- Closes and protects one half of a long edge on a folding solar panel; a second length continues it. Four in each product, 80,000 a year.
- Datum: the finished long edge, measured inward, and the start of the edge.
- Inside it lie the panel's soft skirt, 1 mm thick, and in places 2 mm magnets, from 1.5 to 6.5 mm in, with a 0.5 mm cloth on each face: 3 mm in all at the magnets. The panel's stiff board stops 10.5 mm in. The cloths end 2 mm in from the finished edge.
- The front cloths' windows, with raw edges, begin 10.5 mm in. The stitch line runs 8.5 mm in.
- Length to cover: 437.5 mm, across one fold that turns through 180 degrees.
- The bound edge may be at most 5 mm thick, since three of them stack when shut.
- Rubbing, sun and rain, -20 to +65 °C.

A strip folded round the edge covers both faces with a single seam, and it must bend with the fold, so I choose woven polyester tape. It is 0.5 mm thick, which brings the 3 mm edge to 4 mm.

The legs reach 10.5 mm in from the finished edge, flush with the windows, so the cloth frame is covered and no cell is. The stitches then sit 2 mm from the tape's own edge and catch both legs at once.

Round the outside the tape follows a 2 mm radius, with no sharp crease to wear through. Laid flat it is 2 x 8.5 + 3.14 x 1.75 = 22.5 mm wide. It is cut to 437.5 mm and folded as it is sewn, so it needs no tool of its own beyond a folder on the machine.

The model, in FreeCAD:

```python
"""Long binding, along +X from the start of the edge.

Y = 0 is the centre of its bend, 2 mm in from the finished edge; Z = 0 is the middle of the edge's thickness.
"""

import FreeCAD as App
import Part
from FreeCAD import Vector

WIDTH = 290
SEAM_X = 875
WINDOW_W = 269
BACKING_T, EVA_T, FILM_T = 1, 0.4, 0.2
CELL_Z = BACKING_T + EVA_T
LAMINATE_T = CELL_Z + EVA_T + FILM_T
CLOTH_T = 0.5
MID_Z = LAMINATE_T / 2
EDGE_R = MID_Z + 2 * CLOTH_T  # half the bound edge
BINDING_L = SEAM_X / 2
BINDING_W = (WIDTH - WINDOW_W) / 2
length = BINDING_L
width = BINDING_W

inner_r = EDGE_R - CLOTH_T
leg = width - EDGE_R

outer_top = Vector(0, leg, EDGE_R)
outer_bottom = Vector(0, leg, -EDGE_R)
inner_bottom = Vector(0, leg, -inner_r)
inner_top = Vector(0, leg, inner_r)

outer_bend = Part.Arc(Vector(0, 0, EDGE_R), Vector(0, -EDGE_R, 0), Vector(0, 0, -EDGE_R))
inner_bend = Part.Arc(Vector(0, 0, -inner_r), Vector(0, -inner_r, 0), Vector(0, 0, inner_r))

profile = Part.Wire([
    Part.LineSegment(outer_top, Vector(0, 0, EDGE_R)).toShape(),
    outer_bend.toShape(),
    Part.LineSegment(Vector(0, 0, -EDGE_R), outer_bottom).toShape(),
    Part.LineSegment(outer_bottom, inner_bottom).toShape(),
    Part.LineSegment(inner_bottom, Vector(0, 0, -inner_r)).toShape(),
    inner_bend.toShape(),
    Part.LineSegment(Vector(0, 0, inner_r), inner_top).toShape(),
    Part.LineSegment(inner_top, outer_top).toShape(),
])
tape = Part.Face(profile).extrude(Vector(length, 0, 0))

result = tape
Part.show(result)
```
